We need 400 shafts a year to carry a belt pulley's torque into the strain wave gear of a robot's shoulder, at up to 5,220 rpm and 3.5 N m. Measured inward from the outer face of the main bearing: that bearing (15 × 28 × 7) lies at 0 to 7 mm, an oil seal for a 17 mm shaft at 7.5 to 13.5, the wave generator's hub (bore 14, 5 mm key) at 63.5 to 83.5, and a tail bearing (8 × 16 × 5) at 85.5 to 90.5. Outward, the pulley (bore 14, 5 mm key) starts at 0, and the washer of its end screw rests 18.7 mm out. The gear side is filled with oil.

The neighbours' bores set most diameters, and strength is no issue: even on a 10 mm core, 3.5 N m gives 16 × 3,500 / (π × 10³) = 18 MPa. The belt bends the shaft harder: on the pulley's pitch radius of 17.5 mm, 3.5 N m is a pull of 200 N, say 400 N with the belt's tension, 16.5 mm from the middle of the main bearing. On the same core that gives 32 × 400 × 16.5 / (π × 10³) = 67 MPa; C45 bears over 200 MPa in rotating bending, and about half of that at a keyway. What wears is the track of the oil seal. C45 can be hardened there, so the 17 mm collar is induction-hardened and plunge-ground.

The collar runs from the main bearing to the wave generator and gives both a shoulder. An M5 thread in the end lets one screw draw pulley and inner ring against it. The shaft stops 0.3 mm short of the washer, so the screw clamps the pulley and not the shaft. Two keyways, 3 mm deep and 10 mm long, lie on the same side and are milled in one setting. The bearing seats are ground 0.005 to 0.01 mm over size for a light press; the keyed seats are 0.03 mm under, so hub and pulley slide on. The collar stops the hub only outward, and the gear's thrust turns inward when it brakes the arm, so the hub is bonded on with retaining compound.

The model, in FreeCAD:

```python
"""J2 input shaft. z points outward, to the pulley; the outer face of the main bearing lies at z = 82.5."""

import FreeCAD as App
import Part
from FreeCAD import Vector

UP = Vector(0, 0, 1)

G2_LENGTH = 44
G2_Y = 43
CAM_HUB_L = 20
# bearings and shaft seals
INPUT_BEARING_D, INPUT_BEARING_WIDTH = 15, 7
TAIL_BEARING_D, TAIL_BEARING_WIDTH = 8, 5
INPUT_SEAL_D = 17
J2_TAIL_Y = -3
MOTOR_SHAFT_D, MOTOR_KEY, MOTOR_END_M = 14, 5, 5
PULLEY_WIDTH, PULLEY_HUB = 18, 4
PULLEY_SINK = 3.3  # for the end screw's washer
TURRET_SIDE = 78
END_PITCH = 0.8


def core_of(d, depth, pitch):
    """Diameter and depth of a thread's drilled hole."""
    return round(d - pitch, 1), depth + 2 * pitch


def turned(*profile):
    """A body of revolution about z from (diameter, z) corners."""
    points = [Vector(d / 2, 0, z) for d, z in profile]
    return Part.Face(Part.makePolygon(points + points[:1])).revolve(Vector(0, 0, 0), UP, 360)


CARRIER_T = 4.5
J2_INPUT_Y = TURRET_SIDE + CARRIER_T
KEY_L, KEY_SINK = 10, 3  # DIN 6885 A 5 x 5
# the z at which each seat ends outward
TAIL = J2_TAIL_Y
CAM = G2_Y - G2_LENGTH + CAM_HUB_L
BEARING = J2_INPUT_Y
SHAFT_END = BEARING + PULLEY_HUB + PULLEY_WIDTH - PULLEY_SINK - 0.3

key_seats = [CAM - CAM_HUB_L / 2, (BEARING + SHAFT_END) / 2 - 0.4]


def shaft_profile():
    """Tail journal, seat of the wave generator, collar, main journal, seat of the pulley. The collar is the oil seal's track, hardened and plunge-ground."""
    start, tail, seat = TAIL - TAIL_BEARING_WIDTH, TAIL_BEARING_D + 0.005, MOTOR_SHAFT_D - 0.03
    journal, collar = INPUT_BEARING_D + 0.01, BEARING - INPUT_BEARING_WIDTH
    return [(0, start), (tail - 1, start), (tail, start + 0.5), (tail, TAIL), (10, TAIL), (10, CAM - CAM_HUB_L), (seat - 1, CAM - CAM_HUB_L),
            (seat, CAM - CAM_HUB_L + 0.5), (seat, CAM),
            (INPUT_SEAL_D, CAM), (INPUT_SEAL_D, collar - 0.5), (INPUT_SEAL_D - 0.4, collar), (journal, collar), (journal, BEARING - 0.8), (seat, BEARING - 0.3),
            (seat, SHAFT_END - 0.5),
            (seat - 1, SHAFT_END), (0, SHAFT_END)]


def keyway(z):
    """The slot for a round-ended key, centred at height z."""
    x = MOTOR_SHAFT_D / 2 - KEY_SINK
    r = (MOTOR_KEY + 0.02) / 2
    low, high = z - (KEY_L - MOTOR_KEY) / 2, z + (KEY_L - MOTOR_KEY) / 2
    a, b, c, d = Vector(x, r, low), Vector(x, r, high), Vector(x, -r, high), Vector(x, -r, low)
    outline = Part.Wire([
        Part.LineSegment(a, b).toShape(),
        Part.Arc(b, Vector(x, 0, high + r), c).toShape(),
        Part.LineSegment(c, d).toShape(),
        Part.Arc(d, Vector(x, 0, low - r), a).toShape(),
    ])
    return Part.Face(outline).extrude(Vector(KEY_SINK + 0.6, 0, 0))


def end_screw(depth):
    """The tapped hole in the outer end, with its drilled core."""
    core_d, core_depth = core_of(MOTOR_END_M, depth, END_PITCH)
    thread = Part.makeCylinder(MOTOR_END_M / 2, depth, Vector(0, 0, SHAFT_END - depth))
    core = Part.makeCylinder(core_d / 2, core_depth - depth, Vector(0, 0, SHAFT_END - core_depth))
    return [thread, core]


piece = turned(*shaft_profile())
for cut in [keyway(z) for z in key_seats] + end_screw(11):
    piece = piece.cut(cut)

result = piece
Part.show(result)
```
